- Sits between a rack screw's head and a painted equipment ear, so that the turning head does not score the paint.
- Stays on the screw when it is off the rack, yet turns freely.
- Screw, measured from the head's flat bearing face: plain neck 4.24 mm in diameter down to 1.2 mm, with a 0.25 mm fillet at the head; then a 60 degree thread, 4.76 mm over the crests, pitch 0.794 mm.
- It goes on from the tip, over a 3.2 mm pilot and thread that tapers from 4.0 to 4.76 mm.
- The head is 11.0 mm across, flat to 10.6 mm, and black. The washer should not show past it.
- The ear may have a slot of 6.35 x 9.5 mm.
- Clamp force 2,900 N; some loss over time is acceptable.
- Dry rooms, indoors. Quantity: 5,000,000 a year.

This piece has to stretch over a thread, spring back and spare the paint, which points to nylon. It is moulded in black PA6, 32 at a shot.

The 4.4 mm bore is the main choice. It clears the neck by 0.08 mm a side and sits 0.18 mm a side under the crests. Fitting stretches it by 8%, so the nylon is conditioned first.

The wall is an even 0.8 mm, which leaves 0.4 mm of play on the neck. Chamfers of 0.1 mm on both ends of the bore let either face sit within about 0.01 mm of the head despite the fillet, when the washer is centred. The 0.6 mm land between them is wider than the thread groove, about 0.49 mm at this diameter, so the washer cannot wind itself off.

At 10.8 mm outside, it stays behind the head's rim even when pushed to one side. Over a centred slot it bears on about 40 mm², or 73 MPa, so it will bed in and creep.

The model, in CadQuery:

```python
"""Washer. The origin is at mid-thickness, 0.4 mm from the head's bearing face; either face may meet the head."""

import cadquery as cq

WASHER_D = 10.8
WASHER_T = 0.8
WASHER_BORE = 4.4  # between the neck and the crests, so it turns but stays on
WASHER_LEAD = 0.1  # clears the fillet, and leaves a land too wide to enter the thread's groove

result = (
    cq.Workplane("XY")
    .circle(WASHER_D / 2)
    .circle(WASHER_BORE / 2)
    .extrude(WASHER_T / 2, both=True)
    .edges("%CIRCLE")
    .edges(cq.selectors.RadiusNthSelector(0))
    .chamfer(WASHER_LEAD)
)
```
